The elbow of a robot arm links the upper arm's fork to the forearm's drive. Datum: the elbow axis (Z) and the fork's middle plane; X runs along the forearm.

- Fork: cheeks at Z ±43 out to 74 mm from the axis, widening to ±58 at 110 mm and ±62 from 150 mm. Behind the axis, stay within 110 mm of it.
- Z = −38: reducer output face, 76 mm across, twelve M4 threads on 57. It stands 3 mm out of the reducer's fixed body, which is 90 mm across. The 35 mm input shaft stands 1 mm proud of the output face.
- Z = +24.5 to +33.5: bearing, 72 mm outside, with a cable reel's 1.5 mm flange under it. Outside it a seal, 75 × 6.
- Front at X = 182, centred on Y = −35: a drive cartridge with a 78 mm tube and a 104 mm flange, eight M4 screws on 94, seated 18 mm deep. In front of it a seal, 107 × 5. The cartridge's leads, up to 5 mm thick, leave its rear end on the +Y side and carry a 12 mm plug.
- Inside, on the reducer's side: an earth lug on an M4 × 8 screw. Outside: two 3 mm dimples that mark zero, one against the fork and one against the forearm.

Cables pass from bearing side to cartridge. Peak torque: 157 N m about the elbow, 43 about the forearm. Washed daily; 1,500 a year.

The cables need a hollow, closed elbow that turns from one axis to another. That is a cored casting: A356 with 5 mm walls, milled from both sides and from the front.

Round pads bring the joint to 80 mm wide, 3 mm clear of each cheek and 1 mm clear of the reducer's fixed body. On the reducer's side an 8 mm web carries the torque. Its 2 mm recess centres on the output, and a 38 mm relief clears the input shaft. Each of the twelve screws holds 157 / (0.0285 × 12) = 459 N at peak. The other side is bored in steps for seal, bearing and reel, and stays open for cables and for the key to those screws.

Forward, the body swells to a round end 122 mm across, 35 mm off the elbow axis. A 10 mm ring inside takes the cartridge's screws. The plug goes in first, through the open 78 mm bore. A slot 12.7 mm wide through that ring then lets the leads pass beside the tube; it is 8 mm deep there, too shallow for the plug.

The part in FreeCAD (millimetres):

```python
"""Elbow housing."""

import math
import FreeCAD as App
import Part
from FreeCAD import Vector

ELBOW_OFFSET = 35
WALL, STOCK, END_STOCK, DRAFT = 5, 2, 3.8, 1.5  # castings
LEAD_IN = 0.5
BOND = 0.025
FLOAT = 0.5
CLEAR = {3: 3.4, 4: 4.5, 5: 5.5, 6: 6.6, 10: 11}
# a bolt circle is (m, pcd, count, start)
SIZE_25 = {"shaft": 35, "output": 76, "out": (4, 57, 12, 0)}
PILOT = 2
J3_BEARING = (55, 72, 9)
J3_REEL_RIM = 1.5
J3_SEAL = (60, 75, 6)
J4_SEAL = (92, 107, 5)
SEAM_X, FORE_R, ELBOW_PAD, ELBOW_SIDE, J3_WEB = 182, 61, 46, 40, 8
ELBOW_ROWS = [(-58, -88, 54, -38, 38, 4), (30, -93, 48, -38, 38, 4), (65, -97, 34, -39, 39, 3.6), (105, -98, 22, -50, 50, 2.9), (145, -98, 23, -58, 58, 2.3),
              (SEAM_X + END_STOCK, -ELBOW_OFFSET - FORE_R, FORE_R - ELBOW_OFFSET, -FORE_R, FORE_R, 2)]
ELBOW_START = 58
J4_SEAT = 172
J4_FLANGE = 104
J4_FLANGE_T = 8
J4_TUBE = 78
J4_RING_T = 10
J4_HOUSING_RING = (4, 94, 8, 22.5)
LEAD_SLOT = (12.7, 47)  # width and reach of the slot in the housing's ring that lets the drive in with its leads
J4_FLANGE_SEAT = SEAM_X - J4_SEAT + J4_FLANGE_T
ELBOW_FRONT_BORES = ((J4_SEAL[1], J4_SEAL[2], LEAD_IN), (J4_FLANGE + 0.5, J4_FLANGE_SEAT, 0), (J4_TUBE, J4_FLANGE_SEAT + J4_RING_T, LEAD_IN))
ELBOW_FAR_BORES = ((SIZE_25["output"], PILOT, LEAD_IN), (SIZE_25["shaft"] + 3, 2 * PILOT, 0))
ELBOW_FLOOR = PILOT + J3_WEB - ELBOW_SIDE
ELBOW_NEAR_BORES = ((J3_SEAL[1], J3_SEAL[2], LEAD_IN), (J3_BEARING[1] + BOND, J3_SEAL[2] + FLOAT + J3_BEARING[2] + J3_REEL_RIM, 0.3), (67, 19, 0), (66, ELBOW_SIDE - ELBOW_FLOOR, 0))
DOWN = App.Rotation(Vector(1, 0, 0), 180)
AHEAD = App.Rotation(Vector(0, 1, 0), 90)
EARTH_M = 4
EARTH = App.Placement(Vector(-17, 6, ELBOW_FLOOR), App.Rotation())
MARK = (3, 1.5)
MARKS = [App.Placement(Vector(80, 0, -40.2), DOWN), App.Placement(Vector(SEAM_X - 6, -ELBOW_OFFSET, -60.5), DOWN)]


def near(z):
    """A face at +Z that looks out along the joint axes."""
    return App.Placement(Vector(0, 0, z), App.Rotation())


def far(z):
    return App.Placement(Vector(0, 0, -z), DOWN)


def moved(shape, at):
    return shape.transformed(at.toMatrix())


def spline(points, first, last):
    """A cubic spline through points at parameters 0, 1, 2..., with first and last as its end derivatives."""
    n = len(points) - 1
    steps = [(points[0] + first * (1 / 3), 0)]
    for i in range(1, n):
        a = 1 / 4 if i == 1 else 1 / 6
        c = 1 / 4 if i == n - 1 else 1 / 6
        d, g = steps[-1]
        pivot = 1 - a - c - a * g
        steps.append(((points[i] - d * a) * (1 / pivot), c / pivot))
    poles = [points[-1], points[-1] - last * (1 / 3)]
    for d, g in reversed(steps):
        poles.append(d - poles[-1] * g)
    poles.append(points[0])
    poles.reverse()
    curve = Part.BSplineCurve()
    curve.buildFromPolesMultsKnots(poles, [4] + [1] * (n - 1) + [4], [float(k) for k in range(n + 1)], False, 3)
    return curve.toShape()


def section(x, y0, y1, z0, z1, n, slope):
    """The outline across X at x. n: 2 an ellipse, 6 nearly square. Both halves lean in from z = 0 by slope, the draft."""
    y, half, edges = (y0 + y1) / 2, (y1 - y0) / 2, []
    for high in (z1, z0):
        inward = min(slope * abs(high), 0.6 * half)
        turns = [k * math.pi / 400 for k in range(401)]
        rise = [abs(math.sin(t)) ** (2 / n) if 0 < k < 400 else 0 for k, t in enumerate(turns)]
        fine = [Vector(x, y + (half - inward * r) * math.copysign(abs(math.cos(t)) ** (2 / n), math.cos(t)), high * r) for t, r in zip(turns, rise)]
        run = [0]
        for a, b in zip(fine, fine[1:]):
            run.append(run[-1] + (b - a).Length)
        points = [fine[0]]
        for k in range(1, 16):
            s = run[-1] * k / 16
            i = max(j for j in range(400) if run[j] <= s)
            points.append(fine[i] + (fine[i + 1] - fine[i]) * ((s - run[i]) / (run[i + 1] - run[i])))
        points.append(fine[-1])
        length = math.hypot(inward, high)
        first, last = [Vector(0, -inward, way * high) * (run[-1] / 16 / length) for way in (1, -1)]
        edges.append(spline(points, first, last))
    return Part.Wire(edges)


def rounded(row, depth):
    """Rows that close an end over depth: a "pillow" that also rounds off along Z."""
    x, y0, y1, z0, z1, n = row
    y, out = (y0 + y1) / 2, []
    for f in (0.08, 0.14, 0.2, 0.3, 0.4, 0.5, 0.6, 0.7, 0.8, 0.87, 0.93, 0.97, 0.99, 1):
        t = math.sqrt(1 - f * f)
        fz = (1 - t ** n) ** (1 / n)
        out.append((x + depth * (1 - t), y + (y0 - y) * f, y + (y1 - y) * f, z0 * fz, z1 * fz, n))
    return out


def even(rows):
    """Rows at even steps, on curves that pass through the given ones and never overshoot them."""
    steps = [math.hypot(b[0] - a[0], max(abs(v - u) for u, v in zip(a[1:5], b[1:5]))) for a, b in zip(rows, rows[1:])]
    rates = [[(v - u) / h for u, v in zip(a, b)] for a, b, h in zip(rows, rows[1:], steps)]
    slopes = [rates[0], *([2 * p * q / (p + q) if p * q > 0 else 0 for p, q in zip(a, b)] for a, b in zip(rates, rates[1:])), rates[-1]]
    out, count = [], min(max(round(sum(steps) / 13), 12), 56)
    for i in range(count):
        s, k = i * sum(steps) / (count - 1), 0
        while k < len(steps) - 1 and s > steps[k]:
            s, k = s - steps[k], k + 1
        t, h = s / steps[k], steps[k]
        out.append([(1 + 2 * t) * (1 - t) ** 2 * a + t * (1 - t) ** 2 * h * p + t * t * (3 - 2 * t) * b + t * t * (t - 1) * h * q
                    for a, b, p, q in zip(rows[k], rows[k + 1], slopes[k], slopes[k + 1])])
    return out


def slope_at(rows, k, i):
    a, b = rows[max(k - 1, 0)], rows[min(k + 1, len(rows) - 1)]
    return (b[i] - a[i]) / (b[0] - a[0])


def flowing(rows, start, wall=0):
    """A smooth solid along X through rows (x, y0, y1, z0, z1, n), closed over the depth start. With wall: the room inside."""
    rows = [(r[0], *(r[i] + wall * math.hypot(1, slope_at(rows, k, i)) * (1 if i % 2 else -1) for i in range(1, 5)), r[5]) for k, r in enumerate(rows)]
    first, *rest = rows
    rows = even(rounded((first[0] + wall, *first[1:]), start - wall) + rest)
    steep = [min(math.hypot(1, max(abs(slope_at(rows, k, 1)), abs(slope_at(rows, k, 2)))), 4) for k in range(len(rows))]
    sections = [section(*r, math.tan(math.radians(DRAFT)) * s) for r, s in zip(rows, steep)]
    return Part.makeLoft(sections, True, False, False, 8)


def lean(height):
    return height * math.tan(math.radians(DRAFT))


def block(x0, x1):
    return Part.makeBox(x1 - x0, 1400, 1400, Vector(x0, -700, -700))


def turned(profile):
    """A solid of revolution about Z from (radius, z) corners."""
    points = [Vector(0, r, z) for r, z in profile]
    face = Part.Face(Part.makePolygon(points + points[:1]))
    return face.revolve(Vector(0, 0, 0), Vector(0, 0, 1), 360)


def pad(d, z0, z1):
    """A round boss with draft, d across at z1."""
    return turned([(0, z0), (d / 2 + 2 * lean(abs(z1 - z0)), z0), (d / 2, z1), (0, z1)])


def bores(steps):
    """What a stepped bore takes away below z = 0; steps are (diameter, depth, lead-in)."""
    profile, top = [(0, 1), (steps[0][0] / 2 + steps[0][2], 1)], 0
    for d, depth, lead in steps:
        profile.append((d / 2 + lead, -top))
        if lead:
            profile.append((d / 2, -top - lead))
        profile.append((d / 2, -depth))
        top = depth
    return turned(profile + [(0, -top)])


def plain(d, depth):
    return Part.makeCylinder(d / 2, depth + 1, Vector(0, 0, -depth))


def each(tool, ring, frame):
    """The tool at the places of a bolt circle."""
    m, pcd, count, start = ring
    places = []
    for k in range(count):
        turn = App.Rotation(Vector(0, 0, 1), start + 360 * k / count)
        places.append(frame * App.Placement(turn.multVec(Vector(pcd / 2, 0, 0)), turn))
    return [moved(tool, at) for at in places]


ELBOW_FRONT_AT = App.Placement(Vector(SEAM_X, -ELBOW_OFFSET, 0), AHEAD)


def elbow_housing_skin():
    skin = flowing(ELBOW_ROWS, ELBOW_START)
    skin = skin.fuse([pad(2 * ELBOW_PAD, 12 * side, (ELBOW_SIDE + STOCK) * side) for side in (-1, 1)])
    skin = skin.common(block(-100, SEAM_X))
    disc = Part.makeCylinder(ELBOW_PAD + 2, 5)
    skin = skin.cut([moved(disc, side(ELBOW_SIDE)) for side in (near, far)])
    return skin.removeSplitter()


def elbow_housing_room():
    room = flowing(ELBOW_ROWS, ELBOW_START, WALL)
    room = room.common(block(-100, SEAM_X - ELBOW_FRONT_BORES[2][1]))
    return room.cut([pad(2 * ELBOW_PAD - 8, -ELBOW_SIDE, ELBOW_FLOOR + STOCK), pad(2 * ELBOW_PAD - 8, ELBOW_SIDE, ELBOW_SIDE - ELBOW_NEAR_BORES[2][1])])


def lead_slot():
    width, reach = LEAD_SLOT
    r, z = width / 2, -J4_FLANGE_SEAT - J4_RING_T - 1
    a, b = Vector(r, r, z), Vector(r, reach - r, z)
    c, d = Vector(-r, reach - r, z), Vector(-r, r, z)
    outline = Part.Wire([
        Part.LineSegment(a, b).toShape(),
        Part.Arc(b, Vector(0, reach, z), c).toShape(),
        Part.LineSegment(c, d).toShape(),
        Part.Arc(d, Vector(0, 0, z), a).toShape(),
    ])
    slot = Part.Face(outline).extrude(Vector(0, 0, J4_RING_T + 1))
    return moved(slot, ELBOW_FRONT_AT)


housing = elbow_housing_skin()
housing = housing.cut(elbow_housing_room())
housing = housing.cut([moved(bores(ELBOW_FRONT_BORES), ELBOW_FRONT_AT), moved(bores(ELBOW_NEAR_BORES), near(ELBOW_SIDE))])
housing = housing.cut(moved(bores(ELBOW_FAR_BORES), far(ELBOW_SIDE)))
housing = housing.cut(each(plain(CLEAR[4], J3_WEB + 1), SIZE_25["out"], far(ELBOW_SIDE - PILOT)))
ring_at = ELBOW_FRONT_AT * App.Placement(Vector(0, 0, -J4_FLANGE_SEAT), App.Rotation())
housing = housing.cut(each(plain(4, J4_RING_T + 1), J4_HOUSING_RING, ring_at) + [lead_slot()])
housing = housing.cut([moved(plain(EARTH_M, J3_WEB), EARTH)] + [moved(plain(*MARK), at) for at in MARKS])

result = housing.removeSplitter()
Part.show(result)
```
